In a model aircraft, this link carries a servo's motion to a control flap. Take the hole in the servo arm as datum, with its axis along x. The arm is 1.6 mm thick, its hole is 2 mm wide, and it swings 35° each way. At the other end a nylon fork begins 55 mm away along y, with its pivot at 72 mm, offset 4.7 mm along x, with an M2 x 0.4 thread 10 mm deep; screwing it along sets the flap's neutral position. The stalled servo pushes or pulls with up to 19 N. The link must stay in the arm without a separate clip and lives outdoors on damp grass. Two per aircraft make 12,000 a year.

One piece of bent wire can do the whole job, and stainless steel stands the damp. The wire is 1.8 mm thick, so it turns freely in the 2 mm hole, and an M2 thread can be rolled on its end. The thread is 10 mm long, of which 6 sits in the fork at neutral, so there is travel both ways.

At the arm a Z-bend keeps the rod in place. The first bend has a 2.7 mm radius and leaves 2 mm of straight wire beside the hole's centre. The second is wider, 4 mm, so that it can be swung through the hole, and ends in a 3 mm tail.

The 4.7 mm offset bends the wire: 19 N x 4.7 mm over a section modulus of 0.57 mm³ gives about 155 MPa, which 304 wire carries. Over the 72 mm between pivots it buckles only at about 190 N.

The part in build123d (millimetres):

```python
"""Pushrod. The Z-bend crosses the servo arm at the origin, along x."""

from build123d import *

SERVO_AT = (258, 505, 1)  # where the shaft leaves the case
ROD_D, ROD_BEND_R, ROD_CROSS = 1.8, 2.7, 2  # the stalled servo's 19 N stresses the Z-bend to about 155 MPa
ROD_HOOK_R, ROD_TAIL = 4, 3  # a wide second bend, which swings through the arm's hole
ROD_THREAD = 2
ROD_THREAD_L = 10
ROD_IN = 6
CLEVIS = (5.4, 20, 4.6)
CLEVIS_NOSE = 3
HORN_Y = 577
ROD_SET = ROD_CROSS + ROD_BEND_R
CLEVIS_Y = HORN_Y + CLEVIS_NOSE - CLEVIS[1]
ROD_L = CLEVIS_Y + ROD_IN - SERVO_AT[1]
BASE = (Align.CENTER, Align.CENTER, Align.MIN)

with BuildPart() as rod:
    with BuildLine():
        FilletPolyline((ROD_SET, ROD_L), (ROD_SET, 0), (0, 0), radius=ROD_BEND_R)
        hook = CenterArc((0, -ROD_HOOK_R), ROD_HOOK_R, 90, 90)
        Line(hook @ 1, hook @ 1 - Vector(0, ROD_TAIL))
    end = Plane((ROD_SET, ROD_L, 0), z_dir=(0, -1, 0))
    with BuildSketch(end):
        Circle(ROD_D / 2)
    sweep()
    with Locations(end):
        Cylinder(ROD_THREAD / 2, ROD_THREAD_L, align=BASE)

result = rod.part
```
